- Keeps hands from a rice press and the rollers beside it; staff must see through it and lift it off daily.
- Datum: press axis, at deck height; x right, y rearward, z up.
- The mould and its screw sweep 30 mm forward and to the left, and 29 mm to the right.
- Left: a cover's outer face at x -55, with an M4 nut at y 100, z 134, and a switch at y 100, z 94 that needs a 6 mm magnet opposite.
- Front foot: a bar's rear face at y -31, with M4 screws at x 90 and 216, z 10.
- Balls leave under the guard left of x 53, up to z 34.
- Two clear pieces are glued to this guard and keep hands out where it is open: a low guard over the balls' way, from x -80 to 71 and up to z 48, and a roof over the press at z 208 to 211.
- Right of x 88, a plate behind the guard covers the rollers from z 67 up; a separate ledge at z 97 to 100 closes the gap to it.
- Limits: another guard at x 255; head floor at z 231; the cover's lid at z 218 on the left side.
- 150 a year.

Clear polycarbonate, 3 mm thick, stands knocks and daily handling. One sheet, cut flat and bent hot, wraps the left side and the front without a seam to clean.

The front's inner face lies 28 mm before the press axis, but the mould's screw sweeps to 30 mm. So the sheet bulges forward by 27 mm there, with large bends that wipe clean. Left of x 53 the lower edge stays at z 34 to let the balls out. To the right it reaches down to 1 mm above the deck.

Right of x 88 the front stops at z 100, since the plate and the ledge close the rest. The left side is cut down to z 211 at the rear, and passes under the lid. Holes of 4.5 mm meet the bar's two screws and the side nut, and a 6.1 mm hole holds the magnet.

The part in CadQuery (millimetres):

```python
"""Front guard. Bent hot round the press; right of the balls' way out it reaches down to 1 mm above the deck.

The origin is the machine's: the press axis is at x 80, y 250, and the deck at z 766.
"""

import cadquery as cq

TRACK_Z = 738
TRACK_T = 10
DECK_T = 18
LINK_Z = TRACK_Z + TRACK_T
DECK_Z = LINK_Z + DECK_T
LOW_GUARD_X = (0, 151)
MAGNET_BORE = 6.1
PRESS_COVER_X = 25
GUARD_Y = 222
GUARD_T = 3
GUARD_Z = (800, 992)
GUARD_STEP = 866
GUARD_ROOF_Z = 974
GUARD_RIGHT = 330
GUARD_SCREWS = [(x, 776) for x in (170, 296)]
GUARD_CATCH, GUARD_SWITCH = (350, 900), (350, 860)
CLEAR = {3: 3.4, 4: 4.5, 5: 5.5, 6: 6.6, 8: 9}


def outline(points, r=0):
    """A polygon with rounded corners: radius r, or a point's third number."""
    corners = [p[:2] for p in points]
    sketch = cq.Sketch().polygon(corners + corners[:1])
    for x, y, *own in points:
        radius = own[0] if own else r
        if radius:
            sketch.reset().vertices(cq.selectors.NearestToPointSelector((x, y, 0))).fillet(radius)
    return sketch.reset()


def rect(x0, x1, y0, y1, r=0):
    return outline([(x0, y0), (x1, y0), (x1, y1), (x0, y1)], r)


def folded(line, t, r=None):
    """Section of a bent sheet. line is one face, and the sheet lies to its left; r, or a point's third number, is the inside radius."""
    ways = [(cq.Vector(*b[:2]) - cq.Vector(*a[:2])).normalized() for a, b in zip(line, line[1:])]
    near, far = [], []
    for (x, y, *own), a, b in zip(line, [ways[0], *ways], [*ways, ways[-1]]):
        shift, turn, inside = (a + b) * (t / (1 + a.dot(b))), a.cross(b).z, own[0] if own else r or t
        radii = (0, 0) if abs(turn) < 1e-9 else (inside + t, inside) if turn > 0 else (inside, inside + t)
        near.append((x, y, radii[0]))
        far.append((x - shift.y, y + shift.x, radii[1]))
    return outline(near + far[::-1])


def facing(y, x=0):
    """A workplane that faces the front, at depth y: its coordinates are x and the height."""
    return cq.Workplane("XZ", origin=(x, y, 0))


def beside(x):
    """A workplane that faces right, at x: its coordinates are y and the height."""
    return cq.Workplane("YZ", origin=(x, 0, 0))


def guard_section():
    face = GUARD_Y - GUARD_T
    return folded([(left, GUARD_CATCH[0] + 14), (left, face, 4), (46, face, 4), (58, face - 27, 16), (108, face - 27, 16), (124, face, 6), (GUARD_RIGHT, face)], GUARD_T)


left, tab = PRESS_COVER_X - GUARD_T, LOW_GUARD_X[1] - 18
low_edge = outline([(tab, GUARD_Z[0] + 1), (tab, DECK_Z + 1, 4), (GUARD_RIGHT, DECK_Z + 1, 4), (GUARD_RIGHT, GUARD_Z[0] + 1)])

result = (
    cq.Workplane("XY", origin=(0, 0, GUARD_Z[0]))
    .placeSketch(guard_section())
    .extrude(GUARD_Z[1] - GUARD_Z[0])
    .union(facing(GUARD_Y).placeSketch(low_edge).extrude(GUARD_T))
    .cut(facing(GUARD_Y + 1).placeSketch(rect(168, GUARD_RIGHT + 10, GUARD_STEP, GUARD_Z[1] + 20, 8)).extrude(5))
    .cut(beside(left).placeSketch(rect(300, 400, GUARD_ROOF_Z + GUARD_T, GUARD_Z[1] + 20, 8)).extrude(GUARD_T))  # passes under the press lid
    .cut(facing(GUARD_Y).pushPoints(GUARD_SCREWS).circle(CLEAR[4] / 2).extrude(4))
    .cut(beside(left).pushPoints([GUARD_CATCH]).circle(CLEAR[4] / 2).extrude(4))
    .cut(beside(left).pushPoints([GUARD_SWITCH]).circle(MAGNET_BORE / 2).extrude(4))
)
```
